We need the front end of a servo motor: it bolts the motor to the machine and carries the front bearing. Stations run rearward from the mounting face.

- Machine: flange 130 square, pilot 110 h7 and 5 high, four 9 mm holes on a 145 circle at 45°. Nothing may stand proud of the pilot.
- Bearing 52 × 15, front face at 7. A circlip 33 across turns just ahead of it.
- Shaft seal 40 × 7, front face at -3.
- Bearing clamp plate behind, drawn up by three M4 screws from the front on a 71 circle, at 0, 120 and 240°. Under each head lies a bonded seal, 7 across and 1 thick.
- Stator housing: face at 15, bore 123 and 6.5 deep, four M5 threads on a 135 circle at 60° and every 90° on. O-ring 120 × 1.5.

The bearing carries 751 N across; peak torque is 18 N m. Coolant mist outside, IP65. 10,000 a year.

At 10,000 a year a die pays, so this is an A380 casting, turned on both sides and drilled. Only the fits are cut. Six pockets round the seal, cored corners and six rear ribs keep the walls thin.

The bearing seat runs from its shoulder at 7 to a hub end at 21.85. The 15 mm bearing therefore stands 0.15 proud, and the clamp plate bears on it and not on the hub. A 36 mm bore ahead of the shoulder gives the circlip room.

The spigot is 122.95 in the 123 bore. Its groove, 120.6 across, leaves 1.2 mm for the 1.5 mm cord, a squeeze of 20%.

The M5 heads sit in notches 8 deep, below the mounting face, with 7 mm of metal under them. The M4 heads sink into seats at station 2, inside a recess 85 across and 1 deep in the pilot's face. Their holes lead into the motor, so each head must press its bonded seal on the seat to keep the mist out. On the 1 mm seal the 4 mm head reaches station -3, still 1 mm below the recess's floor.

The part in build123d (millimetres):

```python
"""Front shield."""

import math
from build123d import *

FRAME = 130
HALF = FRAME / 2
FLANGE_T = 15
DRAFT, CORE_DRAFT, STOCK = 1, 2, 0.5  # die castings: degrees outside and inside, machining stock
SPIGOT_D, SPIGOT_L, SPIGOT_BORE = 122.95, 5.5, 117
RING_GROOVE_D, RING_GROOVE_W, RING_GROOVE_AT = 120.6, 2, 1.5
TIE_PCD, TIE_ANGLE = 135, 60  # the four M5 front screws, into the stator housing
LOBE_CORE_D, LOBE_CORE_AT = 4, (60.6, 23)  # cores that thin the corners of the castings
CLEAR = {2.5: 2.9, 3: 3.4, 4: 4.5, 5: 5.5}
FLANGE_CORNER_R = 22
FACED_R = 84.5  # turned faces run out beyond the corners
MOUNT_PCD, MOUNT_D = 145, 9
PILOT_D, PILOT_H = 109.98, 5  # 110 h7
RECESS_D, RECESS_DEPTH = 85, 1
FACE_AT = RECESS_DEPTH - PILOT_H
POCKET_IN, POCKET_OUT, POCKET_RIB, POCKET_FLOOR = 23.5, 35.2, 6.5, 4.5
NOTCH_W, NOTCH_DEPTH = 11.5, 8
RETAINER_PCD, RETAINER_SINK_D, RETAINER_SEAT = 71, 9.5, 2
FRONT_SEAL, FRONT_SEAL_AT = (25, 40, 7), -3  # bore, outside, width
FRONT_BEARING, FRONT_BEARING_AT = (25, 52, 15), 7  # 6205
RETAINER_AT = FRONT_BEARING_AT + FRONT_BEARING[2]
HUB_END = RETAINER_AT - 0.15  # the bearing stands proud by more than its width may lack, so that the retainer clamps it
CLIP_ROOM_D = 36
RIB_T = 3
FLANGE_CORES = [LOBE_CORE_AT[::-1], (42.6, 49.6), (44, 59.5)]
ON_FLOOR = (Align.CENTER, Align.CENTER, Align.MIN)


def polar(r, angle):
    return r * math.cos(math.radians(angle)), r * math.sin(math.radians(angle))


def spun(point, angle):
    x, y = point
    return polar(math.hypot(x, y), math.degrees(math.atan2(y, x)) + angle)


def bolt_circle(pcd, count, start=0):
    return [polar(pcd / 2, start + 360 * k / count) for k in range(count)]


def tan(angle):
    return math.tan(math.radians(angle))


def turned(points):
    """The solid of revolution of a section given as (r, z), or (r, z, radius of that corner)."""
    with BuildPart() as part:
        with BuildSketch(Plane.XZ) as section:
            with BuildLine():
                Polyline(*[p[:2] for p in points], close=True)
            make_face()
            for r, z, radius in (p for p in points if len(p) == 3):
                fillet(section.vertices().sort_by_distance((r, z, 0))[0], radius)
        revolve(axis=Axis.Z)
    return part.part


def spigot_path(face, way):
    """The turned face and spigot of a shield, from the outside inward; way is +1 if the spigot points to +z."""
    r, groove = SPIGOT_D / 2, RING_GROOVE_D / 2
    steps = [(FACED_R, 0), (r, 0), (r, RING_GROOVE_AT), (groove, RING_GROOVE_AT), (groove, RING_GROOVE_AT + RING_GROOVE_W),
             (r, RING_GROOVE_AT + RING_GROOVE_W), (r, SPIGOT_L - 0.5), (r - 0.5, SPIGOT_L), (SPIGOT_BORE / 2 - 1, SPIGOT_L)]
    return [(radius, face + way * z) for radius, z in steps]


def spigot_cut(face, way):
    path = spigot_path(face, way)
    clear = face + way * (SPIGOT_L + 2)
    return turned([*path, (path[-1][0], clear), (path[0][0], clear)])


def bored(path):
    return turned([(0, path[0][1]), *path, (0, path[-1][1])])


def seat_path(d, mouth, floor):
    """A seat for a bearing or seal, with a 20 degree lead-in."""
    way = math.copysign(1, floor - mouth)
    return [(d / 2 + 0.3, mouth), (d / 2, mouth + 0.8 * way), (d / 2, floor)]


def ribs(angles, inner, outer, root, tip, width=RIB_T, rounded=False):
    """Drafted radial ribs, or bosses tied to a hub, that rise from z = root to z = tip."""
    with BuildPart() as part:
        with BuildSketch(Plane.XY.offset(root)):
            with Locations(*[Location((*polar((inner + outer) / 2, a), 0), a) for a in angles]):
                if rounded:
                    SlotCenterToCenter(outer - inner, width)
                else:
                    Rectangle(outer - inner, width)
        extrude(amount=tip - root, taper=CORE_DRAFT)
    return part.part


def core_pins(places, d, face, tip):
    """Drafted, round-nosed blind cores from z = face to z = tip."""
    with BuildPart() as pins:
        with Locations(*places):
            add(turned([(0, face), (d / 2, face), (d / 2 - abs(tip - face) * tan(3), tip, 0.8), (0, tip)]))
    return pins.part


TIE_SCREWS = bolt_circle(TIE_PCD, 4, TIE_ANGLE)
SPIGOT_CAST = SPIGOT_D / 2 + STOCK
WALL_IN = SPIGOT_BORE / 2
PILOT_PATH = [(FACED_R, 0), (PILOT_D / 2, 0), (PILOT_D / 2, 0.5 - PILOT_H), (PILOT_D / 2 - 0.5, -PILOT_H), (RECESS_D / 2 + 0.2, -PILOT_H)]
RECESS_PATH = [(RECESS_D / 2 + 0.2, -PILOT_H), (RECESS_D / 2, 0.2 - PILOT_H), (RECESS_D / 2, FACE_AT)]
FRONT_SEAL_PATH = seat_path(FRONT_SEAL[1], FACE_AT, FRONT_SEAL_AT + FRONT_SEAL[2])
FRONT_SEAT_PATH = [*seat_path(FRONT_BEARING[1], HUB_END, FRONT_BEARING_AT), (CLIP_ROOM_D / 2, FRONT_BEARING_AT), (CLIP_ROOM_D / 2, 3)]
MOUNT_HOLES, RETAINER_SCREWS = bolt_circle(MOUNT_PCD, 4, 45), bolt_circle(RETAINER_PCD, 3)
FRONT_HUB_R = 43  # the hub and its three bosses are faced out to here


def pocket_outline(side, inset):
    """One of the six pockets round the seal, on one side of the retainer screw that lies on x."""
    with BuildSketch() as pocket:
        with BuildLine():
            Polyline((0, 0), (2 * POCKET_OUT, 0), polar(2 * POCKET_OUT, side * 60), close=True)
        make_face()
        Circle(POCKET_OUT - inset, mode=Mode.INTERSECT)
        Circle(POCKET_IN + inset, mode=Mode.SUBTRACT)
        with PolarLocations(POCKET_OUT - 5, 6):
            Rectangle(20, POCKET_RIB + 2 * inset, mode=Mode.SUBTRACT)
        with Locations((RETAINER_PCD / 2, 0)):
            Circle(RETAINER_SINK_D / 2 + 1.8 + inset, mode=Mode.SUBTRACT)
        fillet(pocket.vertices(), 1.8 - inset)
    return pocket.sketch


def flange_cores():
    """They thin the flange's corners from behind, outside the O-ring."""
    back = FLANGE_T + STOCK
    with BuildPart() as cores:
        with BuildSketch(Plane.XY.offset(back)) as pocket:
            with Locations((HALF - 2.5, MOUNT_HOLES[0][1] - 6.6)):
                Rectangle(20, 36, align=(Align.MAX, Align.MAX))
            Circle(SPIGOT_CAST + 1.5, mode=Mode.SUBTRACT)
            fillet(pocket.vertices(), 1.7)
        corner = extrude(amount=4 - back, taper=3, mode=Mode.PRIVATE)
        with PolarLocations(0, 4):
            add(corner)
        add(core_pins([spun(point, 90 * k) for point in FLANGE_CORES for k in range(4)], LOBE_CORE_D, back, 4))
    return cores.part


def front_shield_casting():
    back, tip, hub = FLANGE_T + STOCK, FLANGE_T + SPIGOT_L + STOCK, HUB_END + STOCK
    face, drum = FACE_AT - STOCK, FRONT_BEARING_AT + STOCK
    with BuildPart() as casting:
        with BuildSketch(Plane.XY.offset(back)):
            RectangleRounded(FRAME, FRAME, FLANGE_CORNER_R)
        extrude(amount=-back - STOCK, taper=DRAFT)
        Cylinder(WALL_IN + 2, 2 * tip, mode=Mode.SUBTRACT)
        add(turned([(19.6, face), (41.8, face), (42, -PILOT_H - STOCK), (55.4, -PILOT_H - STOCK), (55.6, -STOCK), (SPIGOT_CAST + 0.2, -STOCK),
                    (SPIGOT_CAST + 0.2, back), (SPIGOT_CAST, tip), (WALL_IN, tip), (WALL_IN - 0.6, 3.8, 1), (53.5, 3.8, 1), (50, 0.5, 1.5), (39.2, 0.5, 1.5),
                    (38.7, drum, 1.5), (31.5, drum, 1.5), (31, hub), (25.7, hub), (25.2, drum), (17.6, drum), (17.3, 3.5), (19.2, 3.5)]))
        add(ribs((0, 120, 240), 32, RETAINER_PCD / 2, 0, hub, 12, rounded=True))  # bosses for the retainer screws
        add(ribs(range(30, 360, 60), 37, WALL_IN + 1, 0, 12, RIB_T + 0.6))
        for side in (1, -1):
            pocket = loft([Pos(0, 0, z) * pocket_outline(side, (z - face) * tan(3)) for z in (face, POCKET_FLOOR)], ruled=True, mode=Mode.PRIVATE)
            pocket = pocket.fillet(1, pocket.edges().group_by(Axis.Z)[-1])
            with PolarLocations(0, 3):
                add(pocket, mode=Mode.SUBTRACT)
        with BuildSketch(Plane.XY.offset(face)):
            with Locations(*RETAINER_SCREWS):
                Circle(RETAINER_SINK_D / 2)
        extrude(amount=RETAINER_SEAT - face, taper=4, mode=Mode.SUBTRACT)
        with BuildSketch(Plane.XY.offset(-STOCK)):  # notches for the front screws, open to the rim
            x, y = polar(TIE_PCD / 2, TIE_ANGLE)
            with PolarLocations(0, 4), Locations((x, y + 5)):
                SlotCenterToCenter(10, NOTCH_W, rotation=90)
        extrude(amount=NOTCH_DEPTH + STOCK, taper=3, mode=Mode.SUBTRACT)
        with BuildSketch(Plane.XY.offset(-STOCK)):  # mounting holes, cored and then drilled
            with Locations(*MOUNT_HOLES):
                Circle(MOUNT_D / 2 - 0.2)
        extrude(amount=back + STOCK, taper=2.4, mode=Mode.SUBTRACT)
        add(flange_cores(), mode=Mode.SUBTRACT)
        for start, end in ((RETAINER_SEAT, 10), (hub, 12)):
            add(core_pins(RETAINER_SCREWS, CLEAR[4] - 0.3, start, end), mode=Mode.SUBTRACT)
    return casting.part


with BuildPart() as shield:
    add(front_shield_casting())
    add(spigot_cut(FLANGE_T, 1), mode=Mode.SUBTRACT)
    with Locations((0, 0, HUB_END)):
        Cylinder(FRONT_HUB_R, 2, align=ON_FLOOR, mode=Mode.SUBTRACT)
    add(bored(FRONT_SEAT_PATH), mode=Mode.SUBTRACT)
    add(turned([(0, -8), (PILOT_PATH[0][0], -8), *PILOT_PATH, *RECESS_PATH[1:], *FRONT_SEAL_PATH, (0, FRONT_SEAL_PATH[-1][1])]), mode=Mode.SUBTRACT)
    for places, d in ((MOUNT_HOLES, MOUNT_D), (TIE_SCREWS, CLEAR[5]), (RETAINER_SCREWS, CLEAR[4])):
        with Locations(*places):
            Hole(d / 2)

result = shield.part
```
